Two legs of a step stool's side frame need joining at their tops by a member that also supports the top step, which may put 1,500 N on one side. Measured down the frame from the step's underside, the legs' inner edges are 98 mm apart at zero and spread by 12° each; both are 20 mm thick and have a round-ended mortise, 18 x 8 mm and 25 mm deep, square to the edge and centred at 22 mm. The frame leans 4.5° inward under the level step, and a bearer lies against the inner face, located by two 6 x 25 mm dowels 64 mm apart at 17.5 mm; the stool is used indoors, and 40,000 of these members are needed a year.

The step is level but the frame leans, so the upper edge is bevelled by 4.5° to meet the step flat. I saw the rail from bevelled strip of laminated bamboo, 20 mm thick like the legs.

It is 35 mm high. If it carried the whole 1,500 N at the middle of its 105 mm mean length, the moment would be 39 N·m and the stress 9.6 MPa, against about 85 MPa.

The shoulders slant 12° to close on the legs. Each tenon stands square to its shoulder, so a router can cut it end on. Tenons are 17.8 x 7.8 mm and 24 mm long, which leaves 0.2 mm for glue and 1 mm at the mortise's end. Two holes, 6.1 mm wide and 13 mm deep, take the bearer's dowels without breaking through. The lower edges are eased by 2 mm.

The model, in FreeCAD:

```python
"""Top rail.

y runs up the frame from the rail's lower edge, which is 35 mm below the step's underside; z points outward, from the middle of the thickness.
"""

import FreeCAD as App
import Part
from FreeCAD import Vector
from math import cos, radians, sin, tan

DEPTH, HEIGHT = 390, 490
STOCK_T = 20  # thickness of legs, rails and arms
LEG_W = 45
LEAN, SPLAY = 12, 4.5  # the legs lean toward each other, the side frames inward
RAIL_R = 2
TREAD_T = 20
TOP_H = 35
TENON_T, GLUE_GAP = 8, 0.2
LONG_TENON = 24
TOP_TENON_W = 18
TOP_TENON_AT = 13
DOWEL_HOLE, DOWEL_DEPTH = 6.1, 13
BEARER_DOWEL_PITCH = 64
TOP_UNDER = HEIGHT - TREAD_T
FRAME_H = TOP_UNDER / cos(radians(SPLAY))
FOOT_X = DEPTH / 2 - LEG_W / 2 / cos(radians(LEAN))


def shoulder_x(y):
    """Half the length of the rail between its shoulders, at a height above its lower edge."""
    height = FRAME_H - TOP_H + y
    return FOOT_X - LEG_W / 2 / cos(radians(LEAN)) - height * tan(radians(LEAN))


def strip(height):
    """Corners of a section whose upper edge lies level in the leaning frame."""
    half = STOCK_T / 2
    rise = half * tan(radians(SPLAY))
    return [(0, -half), (height + rise, -half), (height - rise, half), (0, half)]


def prism(points, direction):
    """Extrude the polygon through the given corners."""
    return Part.Face(Part.makePolygon(points + points[:1])).extrude(direction)


def tenon(side):
    """The tenon stands on the shoulder plane, its width along that plane's x."""
    lean = radians(LEAN)
    origin = Vector(side * shoulder_x(TOP_TENON_AT), TOP_TENON_AT, 0)
    x_dir = Vector(-side * sin(lean), cos(lean), 0)
    normal = Vector(side * cos(lean), sin(lean), 0)
    r = (TENON_T - GLUE_GAP) / 2
    end = (TOP_TENON_W - GLUE_GAP) / 2
    straight = end - r

    def at(x, z):
        return origin + x_dir * x + Vector(0, 0, z)

    outline = Part.Wire([
        Part.LineSegment(at(-straight, -r), at(straight, -r)).toShape(),
        Part.Arc(at(straight, -r), at(end, 0), at(straight, r)).toShape(),
        Part.LineSegment(at(straight, r), at(-straight, r)).toShape(),
        Part.Arc(at(-straight, r), at(-end, 0), at(-straight, -r)).toShape(),
    ])
    return Part.Face(outline).extrude(normal * LONG_TENON)


# A bar of that section between two shoulders, with a tenon on each
upper = TOP_H + STOCK_T
between_shoulders = prism(
    [
        Vector(-shoulder_x(0), 0, -STOCK_T),
        Vector(shoulder_x(0), 0, -STOCK_T),
        Vector(shoulder_x(upper), upper, -STOCK_T),
        Vector(-shoulder_x(upper), upper, -STOCK_T),
    ],
    Vector(0, 0, 2 * STOCK_T),
)

bar = prism([Vector(-DEPTH / 2, y, z) for y, z in strip(TOP_H)], Vector(DEPTH, 0, 0))
lower_edges = [
    e for e in bar.Edges
    if e.BoundBox.YMax < 0.01 and e.BoundBox.XLength > STOCK_T
]
bar = bar.makeFillet(RAIL_R, lower_edges)
bar = bar.common(between_shoulders)
bar = bar.multiFuse([tenon(-1), tenon(1)]).removeSplitter()

# The holes for the bearer dowels
holes = [
    Part.makeCylinder(
        DOWEL_HOLE / 2,
        DOWEL_DEPTH,
        Vector(x * BEARER_DOWEL_PITCH / 2, TOP_H / 2, -STOCK_T / 2),
    )
    for x in (-1, 1)
]
result = bar.cut(holes)
Part.show(result)
```
